- Seals the flue gas joint between a boiler's cast heat exchanger and the casting that closes its end. There is one such joint at each end, so 40,000 a year.
- Datum: the exchanger's axis. Its gas ways reach out to radius 100. The other casting's rim runs from radius 101.5 to 117 and is 4 mm thick.
- Six M5 screws on radius 111, evenly spaced, are the only clamping force.
- Flue gas up to 130 °C at about 240 Pa; acid condensate on the inner edge.
- Both faces are flat. They should close to a gap of 1.6 mm.

Six small screws have to squeeze a joint about 660 mm round, so the sealing area must be small. A gasket as wide as the rim would have nearly three times the area, and the thin rim would bow between the screws.

I make it a ring only 5 mm wide, from radius 102 to 107. Six ears of 12 mm reach out to the screws, with 5.5 mm holes. The ears place the ring and leave 3.25 mm of web round each hole, enough for a clean cut.

Silicone takes 130 °C and the condensate. The sheet is 2 mm thick, so the 1.6 mm gap squeezes it by a fifth. It is cut flat on a steel-rule die, a cheap tool for a plain outline.

The model, in FreeCAD:

```python
"""Exchanger gasket."""

import FreeCAD as App
import Part
from FreeCAD import Vector

GASKET = 2
GAS_R = 100
BOLT_R, BOLTS = 111, 6

outer = GAS_R + 7
bore = GAS_R + 2
t = GASKET
d = 5.5
ear = 6

origin = Vector(0, 0, 0)
axis = Vector(0, 0, 1)

# bolt ear along +X, its inner end inside the bore
a = Vector(BOLT_R - 2 * ear, -ear, 0)
b = Vector(BOLT_R, -ear, 0)
tip = Vector(BOLT_R + ear, 0, 0)
c = Vector(BOLT_R, ear, 0)
e = Vector(BOLT_R - 2 * ear, ear, 0)
profile = Part.Wire([
    Part.LineSegment(a, b).toShape(),
    Part.Arc(b, tip, c).toShape(),
    Part.LineSegment(c, e).toShape(),
    Part.LineSegment(e, a).toShape(),
])
lug = Part.Face(profile).extrude(Vector(0, 0, t))
bolt = Part.makeCylinder(d / 2, t, Vector(BOLT_R, 0, 0))

angles = [i * 360 / BOLTS for i in range(BOLTS)]
lugs = [lug.rotated(origin, axis, angle) for angle in angles]
holes = [bolt.rotated(origin, axis, angle) for angle in angles]

body = Part.makeCylinder(outer, t).multiFuse(lugs).removeSplitter()
body = body.cut(Part.makeCylinder(bore, t))
body = body.cut(holes)

# first ear sits at 30 degrees
result = body.rotated(origin, axis, 30)
Part.show(result)
```
